- Seals the joint between the chassis and the dome of a pool robot, and cushions it at both ends.
- Datum: the chassis's flat rim, z = 0. Its outline is 374 mm long and 366 mm wide, with ends bowed by 24 mm and corners of 32 mm radius. The wall is 3.6 mm thick at the ends and 3 mm at the sides.
- The dome's rim has the same outline, a wall 2.7 mm thick at the sides and about 4.2 mm at the ends, and sits at z = 2 mm. Four screws at x ±72, y ±154 mm pull it down.
- Side plates stand 1 mm outside the outline, over the middle 190 mm of each long side.
- The pump holds the inside up to 0.07 bar below the outside. A leak would draw in unfiltered water.
- Chlorinated water and full sun.
- 8,000 a year.

The joint needs a soft ring that four distant screws can compress, and that lasts in sun and chlorine. I use EPDM, compression moulded in one piece so that there is no butt joint to leak.

The gasket is a flat 1 mm thick with a sealing lip on top. The flat is 4.4 mm wide, so it covers both rims. The sealing lip is 0.8 mm thick, leans outward by 2 mm and stands 3.5 mm above the chassis rim when free; the dome bends it down into the 2 mm gap. The mould has an undercut beneath it, which the soft rubber strips off. Inside the flat a lip 1.6 mm thick hangs 3 mm below the chassis rim and keeps the ring in place while the dome goes on.

A plain flat 2.4 mm thick, squeezed by a sixth, could leak at the ends. In solid EPDM of 50 Shore A that squeeze takes about 2 N per mm of rim, or 2.7 kN over its 1,360 mm. The ends reach 115 mm beyond the screws, and 0.4 mm of lift or warp there uses up the whole squeeze. The sealing lip bends under less than 0.1 N per mm, or 140 N all round. It follows the dome's rim through 1 mm of warp: the gap is then 3 mm, and the free lip 3.5 mm. Because it leans toward the higher pressure, the water outside presses the lip against the dome and the flat onto the chassis.

At the ends a bead stands 2.6 mm proud and 9 mm high. It covers the joint, and rubber rather than plastic meets an edge at that height. Its outer edges are rounded by 2 mm. The bead stops 103 mm either side of the middle, because the side plates leave only 1 mm there.

The model, in build123d:

```python
"""Trim. A gasket between chassis and dome, with a bumper bead round each end.

The chassis's rim, the brief's z = 0, lies at z = 203 here.
"""

import math
from build123d import *

RIM_Z = 203
DOME_Z = 205
ARCH_X = 100
FLAT_T, SEAL_H, SEAL_LEAN = 1, 3.5, 2           # the flat; the free sealing lip's height above the rim, and its lean
DOME = [(DOME_Z, 187, 183, 24, 32), (214, 182, 182.8, 24, 30), (226, 173, 182.5, 24, 27), (231, 168, 182.4, 24, 46),
        (247, 152, 181.9, 24, 32), (252, 147, 181.7, 24, 52), (266, 132, 181.3, 24, 54), (274, 120, 179.5, 23, 57),
        (279, 108, 175.5, 20, 57), (282, 91, 170, 15, 52), (284, 64, 161, 8, 40)]
BOTH = (1, -1)
CUT = Mode.SUBTRACT


def sin(degrees):
    return math.sin(math.radians(degrees))


def cos(degrees):
    return math.cos(math.radians(degrees))


def plan(z, length, width, bow, r):
    """The body seen from above: straight sides, bowed ends and round corners."""
    big = (width ** 2 + bow ** 2) / (2 * bow)
    slant = math.degrees(math.asin((width - r) / (big - r)))
    x, y = length - big + (big - r) * cos(slant), width - r
    corner = [(x + r * cos(a), y + r * sin(a)) for a in (slant, slant / 2 + 45, 90)]
    edges = []
    for s in BOTH:
        left, right = [[(s * u, s * t * v, z) for u, v in corner] for t in BOTH]
        edges += [Edge.make_three_point_arc(*right[::-1]), Edge.make_three_point_arc(right[0], (s * length, 0, z), left[0]),
                  Edge.make_three_point_arc(*left), Edge.make_line(left[2], (-left[2][0], left[2][1], z))]
    return Wire(edges)


def rim_outline(z, inset):
    _, length, width, bow, r = DOME[0]
    return Face(plan(z, length - inset, width - inset, bow, r - inset))


def leaning(inset):
    """A solid from the flat up to the sealing lip's tip, whose sides lean outward."""
    return Solid.make_loft([rim_outline(RIM_Z + FLAT_T, inset).outer_wire(), rim_outline(RIM_Z + SEAL_H, inset - SEAL_LEAN).outer_wire()], ruled=True)


with BuildPart() as trim:
    extrude(rim_outline(RIM_Z - 3.5, -2.6) - rim_outline(RIM_Z - 3.5, 0), amount=9, dir=(0, 0, 1))
    fillet([e for e in trim.edges().filter_by(Plane.XY) if e.distance_to(rim_outline(e.center().Z, 0)) > 1], 2)
    Box(2 * ARCH_X + 6, 400, 500, mode=CUT)
    extrude(rim_outline(RIM_Z, 0) - rim_outline(RIM_Z, 4.4), amount=FLAT_T, dir=(0, 0, 1))
    add(leaning(3.2) - leaning(4.2))                            # sealing lip, drawn free; the dome bends it down to DOME_Z
    extrude(rim_outline(RIM_Z - 3, 4.4) - rim_outline(RIM_Z - 3, 6), amount=3 + FLAT_T, dir=(0, 0, 1))    # inner lip

result = trim.part
```
